Body of a servo motor without a fan, between its two end shields. Datum: front end; up is the connector side.

- Stator stack: steel, 165.1 mm diameter, from 72 to 372 mm, joined hot with epoxy; a 10 mm pin enters it from above at 361.
- Winding heads: 158 mm across, 34 mm beyond the stack. Three 4.2 mm leads run round the rear one; two thin leads pass the stack lengthwise.
- Shields: faces at 0 and 420, spigots 171.96 x 7.5 mm with O-rings. M6 screws at (±57.5, ±78), in front also at (±78, ±57.5).
- Connector base on top, centred at 380.5: M5 screws ±31.5 along, ±27.5 across; leads rise through its 44 mm hole.
- Mounting screws at (±76, ±76) ahead of the front end need tool room.
- Sheds much of 590 W; carries 113 Nm.
- M8 eyebolt with 20 mm collar, to lift the motor of up to 60 kg; M5 earth screw.
- Rating plate, 74 x 40 mm, on the right seen from the front: two 2 x 5 mm grooved pins at 17 and 85 mm, 5.5 mm above the axis.
- Within 192 mm square. 2,000 a year.

Nearly everything asked for runs lengthwise, so the housing is a 6063-T6 extrusion, sawn to 420 mm. At 2,000 a year the die pays.

The section is 192 mm square. Corners cut back to 64.5 mm from the middle leave 11.5 mm to each mounting screw's centre, and an 8 mm cove radius leaves a flat for each eyebolt's collar. Three grooves on each side of every panel, 5 and 7 mm deep, add cooling surface. The M6 threads sit in the metal beside the corners. Channels on the diagonals take the thin leads past the stack.

The bore is extruded at 163 mm and turned to 165 mm from the rear, so the stack stops on a 1 mm shoulder at 72 mm. Behind the stack it opens to 172 mm, which serves as the shield's register and leaves 7 mm round the winding head for the 4.2 mm leads. They leave through a 28 mm hole. The earth screw has a 14 mm spot face, kept free of paint.

The motor is lifted by two eyebolts, 83 mm to either side. One alone, 60 mm from the front end, is not enough: the motor's weight acts near 210 mm, so the motor would hang tail down and pull the eyebolt about 60° off its axis, where 45° is the usual limit. The second M8 hole therefore lies in the opposite upper cove at 360 mm. The weight then acts midway between the two, and the motor hangs level. The eyebolts stand 343 mm apart, so sling legs from one hook must be at least 250 mm long to pull within 45°.

CAD program (FreeCAD, mm):

```python
"""Housing, along z from its front end toward the rear; y points up.

Places named ..._AT and ..._END count from the motor's mounting face, FLANGE_T ahead of the front end.
"""

import math

import FreeCAD as App
import Part
from FreeCAD import Vector

FRAME = 192
FLANGE_T = 17
HOUSING_L = 420
HOUSING_END = FLANGE_T + HOUSING_L
TAP_DRILL = {2.5: 2.05, 3: 2.5, 4: 3.3, 5: 4.2, 6: 5.0, 8: 6.8, 10: 8.5}
DRILL_POINT = 118
COVE, COVE_R = 64.5, 8
GROOVES = [(35.5, 41, 5), (46.5, 52.5, 7), (55.5, 61.5, 7)]  # from, to, depth
FIN_R, GROOVE_R = 0.8, 1.5
EXTRUDED_BORE = 163
CHANNEL_W, CHANNEL_TOP = 9, 85.3  # lead channels on the diagonals
REGISTER_D, REGISTER_L = 172, 8
TIE_SPOTS = [(sx * a, sy * b) for a, b in ((57.5, 78), (78, 57.5)) for sx in (1, -1) for sy in (1, -1)]
REAR_TIE_SPOTS = [(x, y) for x, y in TIE_SPOTS if abs(y) > abs(x)]  # the rear shield's four screws stand above and below
TIE_TAP = (6, 18, 22)
LIFT_AT, LIFT_OUT, LIFT_TAP = (77, 377), 83, (8, 15, 18)  # the 20 mm collar of a DIN 580 M8 eyebolt seats on the cove's flat; one on each side, with the weight midway
LEAD_HOLE_AT, LEAD_HOLE_D = 405, 28
EARTH_AT, EARTH_Y, EARTH_TAP = 387, 12, (5, 9.7, 11.5)
EARTH_SEAT_D, EARTH_SEAT_DEPTH = 14, 0.3  # spot face, masked and left bare
PLATE_AT, PLATE_UP = 68, 5.5
RIVET_PITCH, RIVET_D, RIVET_L = 68, 2, 5
STACK_AT, STACK_L = 89, 300
STACK_END = STACK_AT + STACK_L
STATOR_D = 165
HEAD_ROOM_L = HOUSING_END - STACK_END - 2  # the rear register runs on over the winding head, as room for the leads
STATOR_PIN_AT = 378
STATOR_PIN_D = 10
STATOR_PIN_L = 16
BOX_AT = 397.5
BOX_SPOTS = [(x, y) for x in (-31.5, 31.5) for y in (-27.5, 27.5)]
BOX_TAP = (5, 8.7, 10.7)

ORIGIN = Vector(0, 0, 0)
AXIS = Vector(0, 0, 1)


def turned(points):
    """A round piece about z from the (radius, z) corners of its half section."""
    corners = [Vector(r, 0, z) for r, z in points]
    return Part.Face(Part.makePolygon(corners + corners[:1])).revolve(ORIGIN, AXIS, 360)


def point_length(d):
    return d / 2 / math.tan(math.radians(DRILL_POINT / 2))


def tapped(thread, threaded, depth):
    """The room of a blind tapped hole, from z = 0 down."""
    r = TAP_DRILL[thread] / 2
    return turned([(0, 0), (thread / 2, 0), (thread / 2, -threaded), (r, -threaded), (r, -depth),
                   (0, -depth - point_length(2 * r))])


def countersunk(d, chamfer, depth):
    """The room of a hole with a 90 degree countersink, from z = 0 down."""
    r = d / 2
    return turned([(0, 0), (r + chamfer, 0), (r, -chamfer), (r, -depth), (0, -depth)])


def placed(shape, x, y, z, rotation=App.Rotation()):
    return shape.transformed(App.Placement(Vector(x, y, z), rotation).toMatrix())


def rounded_outline(corners):
    """A face from (x, y, radius) corners, all of them square."""
    points = [Vector(x, y, 0) for x, y, _ in corners]
    arcs = []
    for i, (_, _, radius) in enumerate(corners):
        p = points[i]
        back = (points[i - 1] - p).normalize()
        ahead = (points[(i + 1) % len(points)] - p).normalize()
        middle = p + (back + ahead) * (radius * (1 - math.sqrt(0.5)))
        arcs.append((p + back * radius, middle, p + ahead * radius))
    edges = []
    for arc, following in zip(arcs, arcs[1:] + arcs[:1]):
        edges.append(Part.Arc(*arc).toShape())
        edges.append(Part.LineSegment(arc[2], following[0]).toShape())
    return Part.Face(Part.Wire(edges))


def quartered(corners):
    """The corners of one side of a square outline, repeated on all four sides."""
    return [(*turn(x, y), r) for turn in (lambda x, y: (x, y), lambda x, y: (-y, x), lambda x, y: (-x, -y), lambda x, y: (y, -x))
            for x, y, r in corners]


def housing_outline():
    half = FRAME / 2
    upper = []
    for start, end, depth in GROOVES:
        upper += [(half, start, FIN_R), (half - depth, start, GROOVE_R), (half - depth, end, GROOVE_R), (half, end, FIN_R)]
    upper += [(half, COVE, FIN_R)]
    return quartered([(x, -y, r) for x, y, r in reversed(upper)] + upper + [(COVE, COVE, COVE_R)])


def housing_extrusion():
    along = Vector(0, 0, HOUSING_L)
    bore = Part.makeCylinder(EXTRUDED_BORE / 2, HOUSING_L).rotated(ORIGIN, AXIS, 45)
    w = CHANNEL_W / 2
    channel = rounded_outline([(CHANNEL_TOP - 8, -w, 2), (CHANNEL_TOP, -w, 2), (CHANNEL_TOP, w, 2), (CHANNEL_TOP - 8, w, 2)]).extrude(along)
    channels = [channel.rotated(ORIGIN, AXIS, angle) for angle in (45, 135, 225, 315)]
    return rounded_outline(housing_outline()).extrude(along).cut(bore).cut(channels)


def register_profile(face, way, length=REGISTER_L):
    """The register in one end of the housing, with a lead-in for the O-ring."""
    r = REGISTER_D / 2
    return [(r + 0.6, face), (r, face + way * 1.5), (r, face + way * length)]


REAR_REGISTER_PROFILE = register_profile(HOUSING_L, -1, HEAD_ROOM_L)
STATOR_SEAT_PROFILE = [(STATOR_D / 2 + 0.6, HOUSING_L - HEAD_ROOM_L), (STATOR_D / 2, HOUSING_L - HEAD_ROOM_L - 1.5), (STATOR_D / 2, STACK_AT - FLANGE_T)]

housing = housing_extrusion()
housing = housing.cut(turned([(0, 0), *register_profile(0, 1), (0, REGISTER_L)]))
# the seam of the stator seat lies in a lead channel
rear_room = turned([(0, HOUSING_L), *REAR_REGISTER_PROFILE, *STATOR_SEAT_PROFILE, (0, STACK_AT - FLANGE_T)])
housing = housing.cut(rear_room.rotated(ORIGIN, AXIS, 45))

tie_hole = tapped(*TIE_TAP)
forward = App.Rotation(Vector(1, 0, 0), 180)
housing = housing.cut([placed(tie_hole, x, y, 0, forward) for x, y in TIE_SPOTS]
                      + [placed(tie_hole, x, y, HOUSING_L) for x, y in REAR_TIE_SPOTS])

upward = App.Rotation(Vector(1, 0, 0), -90)
lift_hole = tapped(*LIFT_TAP)
lift_countersink = Part.makeCone(4, 5, 1, Vector(0, 0, -1))
for side, at in zip((-1, 1), LIFT_AT):
    for tool in (lift_hole, lift_countersink):
        housing = housing.cut(placed(tool, side * LIFT_OUT, COVE, at - FLANGE_T, upward))

box_hole = tapped(*BOX_TAP)
housing = housing.cut([placed(box_hole, y, FRAME / 2, BOX_AT + x - FLANGE_T, upward) for x, y in BOX_SPOTS])

earth_seat = Part.makeCylinder(EARTH_SEAT_D / 2, EARTH_SEAT_DEPTH, Vector(0, 0, -EARTH_SEAT_DEPTH))
for tool in (tapped(*EARTH_TAP), earth_seat):
    housing = housing.cut(placed(tool, EARTH_Y, FRAME / 2, EARTH_AT - FLANGE_T, upward))

stator_pin_hole = countersunk(STATOR_PIN_D, 0.3, STATOR_PIN_L)
housing = housing.cut(placed(stator_pin_hole, 0, FRAME / 2, STATOR_PIN_AT - FLANGE_T, upward))

lead_hole = countersunk(LEAD_HOLE_D, 0.5, 14)
housing = housing.cut(placed(lead_hole, 0, FRAME / 2, LEAD_HOLE_AT - FLANGE_T, upward))

housing = housing.cut([Part.makeCylinder(RIVET_D / 2, RIVET_L + 1,
                                         Vector(-FRAME / 2, PLATE_UP, PLATE_AT + s * RIVET_PITCH / 2 - FLANGE_T), Vector(1, 0, 0))
                       for s in (1, -1)])

result = housing.removeSplitter()
Part.show(result)
```
